The right-hand legs of a vibrating toy ant turn its shaking into a forward walk. It weighs 13.5 g and stands on ten legs. A weight spinning ahead of them adds up to 0.35 N up and down, or 0.20 N on a tired battery.

Datum: ground at mid-length, x rearward, y right, z up, mm.
- The legs hang through notches in the chassis floor, top z 9.4, open at its edge and 2.75 long in x: from −20.2 and −15.2 (inner end y 7.5), and from −0.7, 4.3 and 9.3 (y 8.4).
- 1.2 posts stand at (−21.2, 6.6), (2.7, 7.6), (7.7, 7.6).
- A cover's pips come down to z 10.35, its deck to 10.8.
- Keep clear of a 3.5 boss at (−16.8, 5.7), a motor saddle to y 3.65, a switch pocket to y 5.42 (x −5.32 to 0.72) and a cell well to y 6.05. Lugs of the body shell reach in over the floor at x −24.8 to −23.6 and 13.7 to 14.9. At x −12.5 to −9.5 the floor ends at y 5.1.

Travel is toward −x, on smooth floors. Make 200,000 a year.

Five loose legs would be slow to place, so they hang from one band, injection moulded with them in TPE. The band is 1.2 mm thick, which lets the pips bite 0.25 mm. Its 1.0 mm holes stretch over the 1.2 mm posts, and it bends round the boss and the well.

Each leg starts upright and curves back, so its foot stands 1.2 mm behind its root at a slope of about 14°. Pressed down, it bends and pushes the ant forward. It is 1.35 mm wide, and thins from 1.4 to 1.1 mm.

The hardness is 75 Shore A. With E near 7 MPa and I of 0.19 mm⁴, a 9.4 mm leg buckles at about 0.037 N. On a tired battery the average leg peaks at (0.132 + 0.204) / 10 = 0.034 N, which would overload a 60 Shore A leg, half as stiff. A fresh battery's 0.048 N exceeds the static figure briefly, and the front legs carry more than the average, so the gait needs testing.

The model, in FreeCAD:

```python
"""Right leg strip."""

import FreeCAD as App
import Part
from FreeCAD import Vector

LEG_PITCH = 5
THORAX_LEGS = (-19.3, 8.4, 2)  # x of the first root, y of the row, count
ABDOMEN_LEGS = (0.2, 9.3, 3)
LEGS = [(x + k * LEG_PITCH, y) for x, y, count in (THORAX_LEGS, ABDOMEN_LEGS) for k in range(count)]
LEG_RAKE = 1.2  # the tip stands this far behind the root
LEG_WIDTH, LEG_ROOT_T, LEG_TIP_T, LEG_EDGE = 1.35, 1.4, 1.1, 0.35
STRIP_T, STRIP_CORNER = 1.2, 0.5
STRIP_OUTER = ((-22.7, 9.25), (-13.55, 9.25), (-12.6, 5.1), (-9.5, 5.1), (-6, 6.8), (-2.1, 10.15), (13.2, 10.15))
STRIP_INNER = ((-22.7, 5), (-19.3, 5), (-18.6, 7.6), (-15, 7.6), (-14.4, 3.9), (-8.2, 3.9), (-5, 6.1), (13.2, 6.1))
GUIDE_POST = (-21.2, 6.6)  # through the strip and into the inner cover
STRIP_POSTS = ((2.7, 7.6), (7.7, 7.6))
POST_HOLE_D = 1
FLOOR_Z = 9.4  # upper face of the chassis floor, on which the band lies


def rounded_rectangle(center, length, width, radius):
    """Horizontal wire of a rectangle with rounded corners."""
    dx, dy = length / 2 - radius, width / 2 - radius
    corners = ((dx, dy, 0), (-dx, dy, 90), (-dx, -dy, 180), (dx, -dy, 270))
    arcs = [
        Part.makeCircle(radius, center + Vector(x, y, 0), Vector(0, 0, 1), start, start + 90)
        for x, y, start in corners
    ]
    edges = []
    for k, arc in enumerate(arcs):
        before = arcs[k - 1]
        edges.append(Part.makeLine(before.valueAt(before.LastParameter), arc.valueAt(arc.FirstParameter)))
        edges.append(arc)
    return Part.Wire(edges)


def leg():
    """One leg: upright at its root, curving back and thinning toward a flat foot."""
    sections = []
    for share in (0, 1 / 3, 2 / 3, 1):
        center = Vector(LEG_RAKE * (1 - share) ** 2, 0, FLOOR_Z * share)
        thickness = LEG_TIP_T + (LEG_ROOT_T - LEG_TIP_T) * share
        sections.append(rounded_rectangle(center, thickness, LEG_WIDTH, LEG_EDGE))
    return Part.makeLoft(sections, True, False, False, 8)


points = [Vector(x, y, FLOOR_Z) for x, y in STRIP_INNER + STRIP_OUTER[::-1]]
band = Part.Face(Part.makePolygon(points + points[:1]))
strip = band.extrude(Vector(0, 0, STRIP_T))
upright = [e for e in strip.Edges if abs(e.CenterOfMass.z - FLOOR_Z - STRIP_T / 2) < 0.01]
strip = strip.makeFillet(STRIP_CORNER, upright)
for x, y in (GUIDE_POST, *STRIP_POSTS):
    strip = strip.cut(Part.makeCylinder(POST_HOLE_D / 2, STRIP_T + 2, Vector(x, y, FLOOR_Z - 1)))

bristle = leg()
strip = strip.multiFuse([bristle.translated(Vector(x, y, 0)) for x, y in LEGS])

result = strip
Part.show(result)
```
